- Closes the open end of a drone's skid tube, keeps dirt out, and is one of the points on which the aircraft stands.
- Datum: the tube's axis and its sawn end.
- Tube: laminate, 10 mm outside and 8 mm inside. Its axis must lie 7 mm above the ground, level with the legs' feet.
- It has to stay on through landings and skids over grass or tarmac, and come off by hand when a tube is changed. No glue and no tools.
- Load: up to 26 N downward, if a 3 g landing falls on the four caps alone.
- The nearest leg is over 40 mm along the tube.
- Needed: 1,600 a year.

A push-on cap has to grip by its own stretch, so it is moulded in TPU, which also cushions the landing and wears slowly.

- **Outside:** a radius of 7 mm at the rim, which puts the tube's axis at the asked height. It shrinks by 0.1 mm toward the closed end, as draft.
- **Bore:** 9.6 mm at the bottom and 9.8 mm near the mouth. Even with draft it is smaller than the 10 mm tube everywhere behind the mouth's bevel, so it grips over nearly its whole depth.
- **Depth:** 8 mm on the tube, and a 2 mm end wall against the sawn edge.
- **Wall:** about 2.1 mm round the tube.
- **Lead-in:** a bevel at the mouth opens to 10.6 mm, so the cap starts over the tube by hand.
- **Edge:** the closed end is rounded by 0.8 mm, so it catches less on grass.
- **Mould:** a round cup over one core pin, gated at the rim. It needs no slides.

The part in build123d (millimetres):

```python
"""Skid cap. z is the tube's axis: the cap's closed end is at z = 0, the tube's sawn end at z = 2, and the mouth at z = 10."""

from math import acos, radians, sin, tan
from build123d import *

SOFT_DRAFT = 0.6
SKID_Z = 7
SKID_D = 10
SKID_BORE = SKID_D - 0.4  # the soft legs and caps stretch over the tube
CAP_L, CAP_END = 10, 2


def outline(corners, radius=0):
    """A face through corners (x, y) or (x, y, own radius)."""
    stops = []
    for a, b, c in zip(corners[-1:] + corners[:-1], corners, corners[1:] + corners[:1]):
        at, r = Vector(b[:2]), b[2] if len(b) > 2 else radius
        back, on = (Vector(a[:2]) - at).normalized(), (Vector(c[:2]) - at).normalized()
        half = acos(back.dot(on)) / 2
        stops.append((at + back * r / tan(half), at + (back + on).normalized() * (r / sin(half) - r), at + on * r / tan(half)) if r else (at,))
    edges = []
    for here, there in zip(stops, stops[1:] + stops[:1]):
        if len(here) == 3:
            edges.append(Edge.make_three_point_arc(*here))
        edges.append(Edge.make_line(here[-1], there[0]))
    face = Face(Wire(edges))
    return face if face.normal_at().Z > 0 else -face


def turned(profile):
    """A solid of revolution about z from (r, z) or (r, z, radius) corners."""
    with BuildPart() as solid:
        revolve(Plane.XZ * outline(profile), Axis.Z)
    return solid.part


bore, draft = SKID_BORE / 2, CAP_L * tan(radians(SOFT_DRAFT))

result = turned([(0, 0), (SKID_Z - draft, 0, 0.8), (SKID_Z, CAP_L), (bore + 0.5, CAP_L), (bore + draft, CAP_L - 0.5), (bore, CAP_END), (0, CAP_END)])
```
